The hoist's motor is built onto its gear case, and this shaft carries everything that turns in it.

Positions run from the case's outer face, positive away from the gears:
- Gear side: pinion with a 14 mm shank, teeth from −45 to −26 mm. The shank measures 13.97 mm from −24 to −2, and 14.05 mm from there to its end at 18.
- Shaft seal, 30 mm bore, −23 to −17.
- Bearing 6006, −16 to −3.
- Rotor core, 32 mm bore, 30 to 150.
- Bearing 6204, 186 to 200.
- Brake disc, 15 mm bore, keyed 5 mm, from 206 to 226.
- Fan, 14 mm bore, keyed 5 mm, 258 to 278, kept by a 14 × 1 circlip.

The motor gives 6.1 N m at 2,800 rpm; the brake may grab with 12. The pinion must be replaceable without scrapping the shaft. One per hoist, 12 a year.

Everything is stacked along one axis, so the diameters step down from a 36 mm shoulder and each part slides on from its own end. The shaft is 305 mm long and turned from 38 mm bar.

The pinion is a separate piece in a 14 mm socket, 45 mm deep. A press grip under the bearing would swell its seat. The socket is deep enough for the shank to grip beyond the bearing instead, inside the 36 mm shoulder. That tight press strains the bore, hence 42CrMo4.

Bearing seats are 30.012 and 20.012 mm, a light press for rings that turn. The 30 mm seat runs on to form the seal's land. The core's seat is 32.05 mm, so friction carries the torque without a key.

Brake and fan have keyseats 5 mm wide and 3 mm deep. Before the keyseat's notch is counted, 12 N m on 15 mm is only 18 MPa. The circlip's groove is 13.4 mm in diameter and 1.1 mm wide.

The model, in CadQuery:

```python
"""Rotor shaft."""

import math
import cadquery as cq

RIGHT = (1, 0, 0)
UP = (0, 0, 1)

B6204, B6006 = (20, 47, 14), (30, 55, 13)  # bore, outside, width
KEY_WIDTH, KEY_HEIGHT, KEY_LENGTH, KEY_SEAT = 5, 5, 12, 3  # DIN 6885 A; seat is its depth in the shaft
PRESS = 0.05
M5_FIT = 0.012
SEAT_6204, SEAT_6006 = (size[0] + M5_FIT for size in (B6204, B6006))
CORE_LENGTH = 120
ROTOR_SEAT = 32
MOTOR_LENGTH = 190
SHIELD_T = 16
BRAKE_SEAT = 15
FAN_SEAT = (14, 20)
PINION_SOCKET = (14, 45)
CIRCLIP_GROOVE, CIRCLIP_EDGE = (13.4, 1.1), 1.9  # DIN 471 14 x 1, behind the fan
START = -24
CHAMFER = 0.5
ROTOR_SHAFT = [
    (SEAT_6006, 21),
    (36, 33),
    (ROTOR_SEAT + PRESS, CORE_LENGTH),
    (27, 36),
    (SEAT_6204, 16),
    (BRAKE_SEAT, 56),
    FAN_SEAT,
    CIRCLIP_GROOVE,
    (FAN_SEAT[0], CIRCLIP_EDGE),
]
END = START + sum(length for _, length in ROTOR_SHAFT)
BRAKE_Z = MOTOR_LENGTH + SHIELD_T
FAN_Z = END - CIRCLIP_EDGE - CIRCLIP_GROOVE[1] - FAN_SEAT[1]
ROTOR_KEYS = [(BRAKE_SEAT, BRAKE_Z + 10), (FAN_SEAT[0], FAN_Z + 9)]


def corners(steps, start, chamfer):
    """The (radius, z) corners of a run of steps, the outer ones chamfered."""
    points, z = [], start
    for k, (d, length) in enumerate(steps):
        for way, mate, end in ((1, k - 1, z), (-1, k + 1, z + length)):
            drop = (d - steps[mate][0]) / 2 if 0 <= mate < len(steps) else math.inf
            broken = drop >= 1.5 * chamfer and length > 2 * chamfer
            points += [(d / 2 - chamfer, end), (d / 2, end + way * chamfer)][::way] if broken else [(d / 2, end)]
        z += length
    return points


def keyseat(shaft, z):
    plane = cq.Plane(origin=(shaft / 2 - KEY_SEAT, 0, z), xDir=UP, normal=RIGHT)
    return cq.Workplane(plane).slot2D(KEY_LENGTH, KEY_WIDTH).extrude(KEY_HEIGHT)


piece = (
    cq.Workplane("XZ")
    .polyline([(0, START), *corners(ROTOR_SHAFT, START, CHAMFER), (0, END)])
    .close()
    .revolve(360, (0, 0), (0, 1))
)
for d, z in ROTOR_KEYS:
    piece = piece.cut(keyseat(d, z))

socket_d, socket_depth = PINION_SOCKET
socket = cq.Workplane("XY", origin=(0, 0, START)).circle(socket_d / 2).extrude(socket_depth)

result = piece.cut(socket)
```
